Hollow cooling fins stand out 182 mm from a transformer tank, and their free tips would sway on a lorry or when knocked. On each long side, seven tips are to be tied together near the top and again near the bottom.

- Five fins stand square to the side, at 0, ±108 and ±216 mm from the middle. Their noses lie 326 mm from the tank's long centre plane.
- One more stands at each corner, turned 32° outward. Its nose lies 327.5 mm from a point on the centre plane, 243 mm from the middle.
- Every nose is 9 mm wide, of 1.5 mm steel sheet.
- A fin weighs about 2.4 kg with its oil: 2 × 182 × 460 × 1.5 mm³ of steel is 2.0 kg, and half a litre of oil 0.4 kg.
- The fins' broad cheeks flex with pressure and must stay free.
- Stay within 375 mm of the centre plane and 525 mm of the middle.
- Outdoor use; 6,000 a year.

One bent rod can touch all seven noses, so I use 8 mm S235 rod, welded at each nose and coated with the tank. It touches nothing but the noses, which leaves the cheeks free to flex.

The middle part is straight and lies along the five square fins. The rod must then turn by 32° to lie flat across each corner fin. I split that into two bends of about 13° and 19°, both of 16 mm radius, twice the rod's diameter. The first has its corner 8 mm past the middle of the last square fin, the second 14 mm before the middle of the corner fin. Every nose therefore meets a straight piece of rod, which makes a sound weld easier.

The ends stop 5 mm past the middle of the corner noses, just beyond their edges, so little sticks out to catch a sling. That makes the rod 850 mm long overall. It is flat and symmetrical, so one shape serves all four places.

The part in CadQuery (millimetres):

```python
"""Fin rod."""

from math import cos, radians, sin, tan
import cadquery as cq

END_X, BAND_R = 243, 142.5  # centres and outside radius of the round ends
WALL_T = 1.5
WALL_R = BAND_R + WALL_T
FIN_PITCH = 108
FIN_COUNT = 5
FIN_DEPTH = 182
CORNER_FIN_ANGLE = 32
FIN_ROD_D, FIN_ROD_BEND_R, ROD_SET = 8, 16, 0.04  # the rod is welded hard against the noses, and drawn 0.04 into them
FIN_ROD_PAST, FIN_ROD_BEFORE, FIN_ROD_END = 8, 14, 5  # its bends lie past the last square fin and before the corner fin
NOSE_Y = WALL_R + FIN_DEPTH


def polar(r, angle):
    return r * cos(radians(angle)), r * sin(radians(angle))


def fin_rod_corners():
    """The right half of a fin rod's centre line: along the square fins' noses, then square across the corner fin's."""
    reach = NOSE_Y + FIN_ROD_D / 2 - ROD_SET
    nose = cq.Vector(END_X, 0) + cq.Vector(polar(reach + WALL_T, CORNER_FIN_ANGLE - 90))
    across = cq.Vector(polar(1, CORNER_FIN_ANGLE))
    return [
        cq.Vector((FIN_COUNT - 1) / 2 * FIN_PITCH + FIN_ROD_PAST, -reach),
        nose - across * FIN_ROD_BEFORE,
        nose + across * FIN_ROD_END,
    ]


def fin_rod_line():
    right = fin_rod_corners()
    points = [cq.Vector(-p.x, p.y) for p in right[::-1]] + right
    path = cq.Workplane("XY").moveTo(points[0].x, points[0].y)
    for before, corner, after in zip(points, points[1:], points[2:]):
        u = (corner - before).normalized()
        v = (after - corner).normalized()
        setback = FIN_ROD_BEND_R * tan(u.getAngle(v) / 2)
        start, end = corner - u * setback, corner + v * setback
        path = path.lineTo(start.x, start.y).tangentArcPoint((end.x, end.y), relative=False)
    return path.lineTo(points[-1].x, points[-1].y).wire().val()


line = fin_rod_line()
d = FIN_ROD_D

result = (
    cq.Workplane(cq.Plane(origin=line.startPoint(), normal=line.tangentAt(0)))
    .circle(d / 2)
    .sweep(line)
)
```
